Design the support where four lines leave a fixed mast and rise to sheaves on its moving stage. It must let each hose be changed separately. Datum: ground under the truck's steering axis; x toward the forks, y from the middle, z up, in mm.

- The lines rise straight at x = 269. On the sheaves they lie at y = -132, -117, 114 and 130.
- Each ends in a bulkhead fitting with an M20 x 1.5 thread and a hexagon 24 across flats. Fittings reach 24 above the support's top face and 36 below it.
- The mast's top tie has a flat rear face at x = 305, z = 2,300 to 2,350, out to y = ±220.
- A sensor post stands at x = 132 when the mast is in.
- Allow 100 N of pull per line.
- One per truck, 300 trucks a year.

Four fittings in a row need one flat plate, welded by its long edge to the tie.

On the sheaves the lines lie only 15 or 16 mm apart, but a 24 mm hexagon measures 27.7 across its corners. I therefore space each pair of threads at 32 mm, at y = ±106 and ±138. That leaves about 4 mm between hexagons, and each line leans by 6 to 11 mm on its way up.

The plate is 10 mm S235, laser-cut, drilled and tapped. The thickness is for the thread, which gets more than six turns. Strength needs far less: 400 N at 36 mm from the weld bends the 320 mm long root by under 3 MPa.

The holes sit 22 mm from the free edge, and the two rear corners are rounded to the same radius. The plate ends at x = 247, well clear of the sensor post.

The part in OpenSCAD (millimetres):

```openscad
// Hose ledge. x and y are the truck's; z = 0 is the plate's underside, which is welded on at 2,325 above the ground.

$fn = 96;
eps = 0.01;

SIDES = [-1, 1];

UNION_D = 20;
UNION_STEP = 32;
TOP_TIE_X = 305;
BRACKET_T = 10;
BRACKET_EDGE = 22;
SHEAVE_X = 410;
SHEAVE_R = 55;
SHEAVE_OUTER = 192;
SHEAVE_CHEEK_T = 12;
STACK_W = 36;
CLAMP_X = SHEAVE_X + SHEAVE_R;
TOP_LINE_R = 98;
TOP_LINE_X = CLAMP_X - TOP_LINE_R;
TOP_BOSS_Y = SHEAVE_OUTER - STACK_W - SHEAVE_CHEEK_T;
HOSE_AT = [14, 30];
LEDGE_HOLES = [
    for (side = SIDES, y = [-UNION_STEP / 2, UNION_STEP / 2])
        [TOP_LINE_X - TOP_LINE_R, side * (TOP_BOSS_Y - (HOSE_AT[0] + HOSE_AT[1]) / 2) + y]
];

module outline() {
    last = LEDGE_HOLES[len(LEDGE_HOLES) - 1];
    x = last[0];
    y = last[1];
    hull() {
        for (side = SIDES)
            translate([x, side * y])
                circle(r = BRACKET_EDGE);
        translate([x, -y - BRACKET_EDGE])
            square([TOP_TIE_X - x, 2 * (y + BRACKET_EDGE)]);
    }
}

module holes(d, spots) {
    for (spot = spots)
        translate([spot[0], spot[1], -eps])
            cylinder(d = d, h = BRACKET_T + 2 * eps);
}

difference() {
    linear_extrude(height = BRACKET_T)
        outline();
    holes(UNION_D, LEDGE_HOLES);
}
```
